A ball nut is shipped without its screw, and its loose balls must stay in their groove until a fitter winds it on. Design the piece that keeps them there; the screw's end then pushes it out through the rear.

Datum is the nut's front face; the nut is 53 mm long. Ball centres lie between 18 and 43 mm, and the balls leave a clear circle of 29.44 mm when fully out. Near each end a soft seal lip has one tongue, which reaches in to 14.53 mm radius and should grip lightly. The piece goes in from the front, past the front seal and the greased balls; the rear seal is then pushed over it.

The screw's thread has a root diameter of 29.37 mm and starts behind a 25 mm journal. The fitter butts the piece against that start by hand. It carries only its own weight, at up to 60 °C in transit. 12,000 a year.

The outside has to pass three things: the balls, the seal lips and the screw's root. At 29.3 mm it lies just under the 29.37 mm root. While it is centred, the balls can sink only 0.07 mm from their groove, and each lip's tongue still presses on it by 0.12 mm.

One even section suggests an extrusion. PVC is cheap, smooth and soft against the balls, and can be vacuum-sized within a total band of 0.1 mm, so the largest tube, 29.35 mm, still lies under the root. The 1.2 mm wall leaves a 26.9 mm bore, which slips over the 25 mm journal.

It is 70 mm long, so it stands out at both ends of the 53 mm nut for handling. The front end is sawn square to butt on the thread. The rear end tapers 0.5 mm a side over 1.5 mm, down to 28.3 mm, and so enters the lips and balls without catching. The tube weighs about 10 g; the lips' light grip can't be relied on to hold even that: each tongue presses from one side only and can push the tube 0.07 mm aside, against the balls. That leaves 0.05 mm of press at 29.3 mm, and none on the smallest tube, 29.25 mm, which could slide out and let the balls drop. So before the nut is shipped, each end of the tube gets a bought ring of soft nitrile rubber, 26 mm inside, 45 mm outside and 4 mm thick, pushed up to the nut's face. The tube stands out 10 mm in front and 7 mm behind; behind, the taper and the ring take 5.5 mm of that. Stretched 13% over the tube, a ring presses with about 0.12 N/mm² on 368 mm², or 44 N. Even greasy, at a friction of 0.1, it holds about 4 N, while the tube and the other ring weigh 0.15 N. The fitter draws off the front ring, with a thumb against the tube's front end so that the tube isn't dragged along, then holds the tube by its rear end until it butts on the thread; the rear ring leaves with the tube.

The model, in build123d:

```python
"""Shipping tube. Z = 0 is its front end, 10 mm in front of the nut's front face; Z runs to the rear."""

from build123d import *

TUBE_D = 29.3
TUBE_WALL = 1.2
TUBE_L = 70  # leaves room at each end for a bought rubber ring, 26 x 45 x 4, against the nut's face
NOSE_L, NOSE_DROP = 1.5, 0.5  # leads the rear end past lips and balls
LOW = (Align.CENTER, Align.CENTER, Align.MIN)

with BuildPart() as tube:
    Cylinder(TUBE_D / 2, TUBE_L, align=LOW)
    end = tube.faces().sort_by(Axis.Z)[-1]
    chamfer(end.edges(), NOSE_DROP, NOSE_L, reference=end)
    Hole(TUBE_D / 2 - TUBE_WALL)

result = tube.part
```
